The front upper idler of a crawler's track turns on this part, which also moves to tighten the belt. Datum: the idler's centre, on its axis.

- Idler: acetal, bore 6.05 mm, 28.4 mm wide.
- Supports: a plate on either side, from ±14.5 mm outward, each with a blind slot 6 mm high whose floor lies at ±21.7 mm. The slots allow 4 mm back and 2 mm forward.
- Each plate's nose has a 2.9 mm hole at ±18.2 mm, running fore and aft, with a screw seat 7 mm ahead of the axis.
- Belt force on the idler: 174 N in reverse at full torque, pretension included.
- Adjusted by hand key from the front; does not turn.
- Under water, with silt; 120 a year.

The nose holes take M2.5 screws, and the simplest way to pull the axle forward is to thread it for them. Two cross holes at ±18.2 mm do this, with the full 5.96 mm diameter as thread length and no separate blocks or nuts.

The rest is a plain pin, turned from 316 bar. At 5.96 mm it has 0.09 mm of play in the idler and slides in the 6 mm slots. A length of 43 mm leaves 0.2 mm at each slot floor, so the plates keep it in place endways.

Each end holds 87 N. Spread over the idler's width, the load bends the middle with 87 × (18.2 − 7.1) = 970 N mm, or 46 MPa. The cross holes lie at the supports, where bending has almost vanished. The ends are chamfered 0.3 mm to enter the idler.

CAD program (FreeCAD, mm):

```python
"""Tension axle. Two screws through the plates' noses draw it forward against the belt."""

import FreeCAD as App
import Part
from FreeCAD import Vector

X = Vector(1, 0, 0)
LEAD_IN = 0.3
AXLE_SEAT = 5.96
AXLE_END = 21.5
TENSION_Y = 18.2


def make_idler_axle():
    axle = Part.makeCylinder(AXLE_SEAT / 2, 2 * AXLE_END, Vector(0, 0, -AXLE_END))
    rims = [e for e in axle.Edges if isinstance(e.Curve, Part.Circle)]
    return axle.makeChamfer(LEAD_IN, rims)


holes = [
    Part.makeCylinder(2.5 / 2, 2 * AXLE_SEAT, Vector(-AXLE_SEAT, 0, z), X)
    for z in (TENSION_Y, -TENSION_Y)
]

result = make_idler_axle().cut(holes)
Part.show(result)
```
